- Holds one gearmotor on a robot car's chassis and shuts out hair and grit.
- Datum: chassis top face, midway between two 3.5 mm holes at y ±9; x outboard, z up. The chassis is 1.6 thick.
- Motor: 24 long, front face at x 12.1, axis at z 6. The gearbox is 12 wide, 10 high and 9 long; behind it the can is round, 12 across, with flats 10 apart. Bush: 4 diameter, 1.6 long.
- A 1 mm closing plate lies between cover and chassis. A tongue on it stands up in the cover's end wall and fills the room under the bush.
- The wheel's boss begins at x 13.9.
- A cell holder's floor is at z 15.7 and ends at x 10.5; thumbs press on that end.
- Load: 11.4 N up at the wheel, x 19.1.
- The part must sit square to the two holes within 0.5 degrees.
- The drive comes off with a screwdriver from below.
- 100,000 a year.

I mould the cover in ABS as an upturned box with walls near 1.2 mm. The motor is laid in from the open side and the closing plate follows.

Two bosses beside the box end in 3.4 mm spigots, which pass through the plate and 1.3 mm into the chassis. With 0.1 mm of play over 18 mm, the case is square to 0.3 degrees. The spigots stop 0.3 mm short of the chassis underside, so the screws clamp the chassis and not the spigots.

The wheel's force pivots on the inboard edge at x −11.6. The screws share 11.4 x 30.7 / 11.6 = 30 N, which 1.7 x 8 screws hold easily in their 1.36 mm pilot holes.

Two ribs under the roof fit the can, and the front one traps the gearbox against the end wall. An arched slot lets the bush in with 0.1 mm round it, and the plate's tongue shuts the slot below the bush. On the roof a fin 3.1 mm high stops 0.3 mm below the cell holder and backs it when a thumb presses.

The model, in CadQuery:

```python
"""Motor cover."""

import math
import cadquery as cq

DRAFT = 0.7
LEAN = math.tan(math.radians(DRAFT))
SHUT_OFF = 4  # the lean of edges at which a mould's halves shut on each other
SHUT_LEAN = math.tan(math.radians(SHUT_OFF))
TYRE_D = 43.6
AXLE_Z = TYRE_D / 2
MOTOR_W, MOTOR_H, GEARBOX_L, CAN_L, CAP_L = 12, 10, 9, 13.6, 1.4
MOTOR_L = GEARBOX_L + CAN_L + CAP_L
MOTOR_X = 28.1
BUSH_D = 4
TRAY_T, CASE_WALL, CASE_PLAY = 1, 1.2, 0.2
CASE_AXIS = TRAY_T + MOTOR_H / 2
CASE_X, CASE_SCREW_Y = 16, 9
CASE_FRONT = MOTOR_X - CASE_X
CASE_TAIL, CASE_END, CASE_W = CASE_FRONT - MOTOR_L + 0.3, CASE_FRONT + 1.3, 14.8
CASE_ROOF = TRAY_T + MOTOR_H + CASE_PLAY / 2
CASE_BOSS_D, CASE_BOSS_H, CASE_RIB, CASE_LEAD_IN = 4.4, 7.3, 1.5, 0.4
SPIGOT_D = 3.4
SPIGOT_IN = 1.3
REST_X, REST_T, REST_L, REST_GAP = 8.5, 1.2, 6, 0.3  # a fin that backs the holder's end when cells are pushed in
CASE_CORNER, CASE_END_CORNER = CASE_WALL / 2, CASE_WALL / 4  # inside radii: under the roof, and round the end wall, where the gearbox's plate leaves less room
BUSH_SLOT = BUSH_D + CASE_PLAY
CASE_RIBS_X = (CASE_TAIL + 2.2, CASE_FRONT - GEARBOX_L - CASE_RIB / 2 - CASE_PLAY / 2)
CASE_SCREW_D = 1.7
CASE_SCREW_L = 8
BOARD_T = 1.6
BOARD_TOP = AXLE_Z - CASE_AXIS
HOLDER_FOOT = 0.7
POST_L = 15
HOLDER_Z = BOARD_TOP + POST_L + HOLDER_FOOT


def case_plan():
    return cq.Workplane("XY", origin=((CASE_TAIL + CASE_END) / 2, 0, TRAY_T)).rect(CASE_END - CASE_TAIL, CASE_W)


def cover_shell():
    """The cover's outer body, solid. Its open tail leans in."""
    height = CASE_ROOF + CASE_WALL - TRAY_T
    tail = (
        cq.Workplane("XZ", origin=(CASE_TAIL, 0, TRAY_T))
        .polyline([(-SHUT_LEAN, -1), ((height + 1) * SHUT_LEAN, height + 1), (-1, height + 1), (-1, -1)])
        .close()
        .extrude(CASE_W, both=True)
    )
    boss = cq.Workplane(
        obj=cq.Solid.makeCone(
            CASE_BOSS_D / 2, CASE_BOSS_D / 2 - CASE_BOSS_H * LEAN, CASE_BOSS_H, cq.Vector(0, CASE_SCREW_Y, TRAY_T)
        )
    )
    return (
        case_plan()
        .extrude(height, taper=DRAFT)
        .cut(tail)
        .edges("|X and >Z")
        .fillet(CASE_CORNER + CASE_WALL)
        .union(boss)
        .union(boss.mirror("XZ"))
    )


def case_ribs(root, height):
    """From the side: two ribs cradle the can, and the front one traps the gearbox against the end wall. Each tip has a lead-in."""
    foot, knee = CASE_RIB / 2, height + 2 * CASE_LEAD_IN
    half = [(foot, 0), (foot + knee * LEAN, knee), (foot - 0.25, height)]
    outline = half + [(-x, z) for x, z in reversed(half)]
    ribs = cq.Workplane("XZ")
    for rib_x in CASE_RIBS_X:
        ribs = ribs.polyline([(rib_x + x, root + z) for x, z in outline]).close()
    return ribs


def motor_pocket():
    """The room in the cover, with round corners and a lead-in at its mouth."""
    front, width = CASE_FRONT + MOTOR_H * LEAN + CASE_PLAY / 2, MOTOR_W + CASE_PLAY + 2 * MOTOR_H * LEAN
    length = MOTOR_L + 2
    pocket = (
        cq.Workplane("XY", origin=(front - length / 2, 0, TRAY_T))
        .rect(length, width)
        .extrude(CASE_ROOF - TRAY_T, taper=DRAFT)
        .edges("|X and >Z")
        .fillet(CASE_CORNER)
        .faces(">X")
        .edges("not <Z")
        .fillet(CASE_END_CORNER)
    )
    mouth = (
        cq.Sketch()
        .rect(length, width + 2 * CASE_LEAD_IN)
        .vertices()
        .fillet(CASE_END_CORNER + CASE_LEAD_IN)
        .reset()
    )
    lead_in = (
        cq.Workplane("XY", origin=(front + CASE_LEAD_IN - length / 2, 0, TRAY_T))
        .placeSketch(mouth)
        .extrude(2 * CASE_LEAD_IN, taper=30)
    )
    return pocket.union(lead_in)


def bush_slot(length):
    """Through the cover's end wall: an arch over the bush, which flares toward the rim."""
    top, foot = BUSH_SLOT / 2, BUSH_SLOT / 2 + CASE_AXIS * SHUT_LEAN
    return (
        cq.Workplane("YZ", origin=(CASE_FRONT - 1, 0, 0))
        .moveTo(-foot, 0)
        .lineTo(-top, CASE_AXIS)
        .threePointArc((0, CASE_AXIS + top), (top, CASE_AXIS))
        .lineTo(foot, 0)
        .close()
        .extrude(length)
    )


shell, pocket, slot, ribs = cover_shell(), motor_pocket(), bush_slot(3), case_ribs(CASE_ROOF, -3)
rest = (
    cq.Workplane("XY", origin=(REST_X, 0, CASE_ROOF + CASE_WALL))
    .rect(REST_T, REST_L)
    .extrude(HOLDER_Z - REST_GAP - BOARD_TOP - CASE_ROOF - CASE_WALL, taper=DRAFT)
)
can_plane = cq.Workplane("YZ", origin=(CASE_TAIL, 0, CASE_AXIS))
can = (
    can_plane.circle((MOTOR_W + CASE_PLAY) / 2)
    .extrude(MOTOR_L - GEARBOX_L + 1)
    .intersect(
        cq.Workplane("YZ", origin=(CASE_TAIL, 0, CASE_AXIS))
        .rect(2 * MOTOR_W, MOTOR_H + CASE_PLAY)
        .extrude(MOTOR_L - GEARBOX_L + 1)
    )
)
spigots = (
    cq.Workplane("XY", origin=(0, 0, -SPIGOT_IN))
    .pushPoints([(0, -CASE_SCREW_Y), (0, CASE_SCREW_Y)])
    .circle(SPIGOT_D / 2)
    .extrude(SPIGOT_IN + TRAY_T)
)
cover = (
    shell.cut(pocket)
    .cut(slot)
    .union(rest)
    .union(ribs.extrude((MOTOR_W + 1) / 2, both=True))
    .cut(can)
    .union(spigots)
    .edges("<Z")
    .chamfer(0.3)
    .copyWorkplane(cq.Workplane("YX", origin=(0, 0, -SPIGOT_IN)))
    .pushPoints([(-CASE_SCREW_Y, 0), (CASE_SCREW_Y, 0)])
    .cskHole(0.8 * CASE_SCREW_D, CASE_SCREW_D + 0.2, 90, CASE_SCREW_L - BOARD_T + SPIGOT_IN + 0.6)
)

result = cover
```
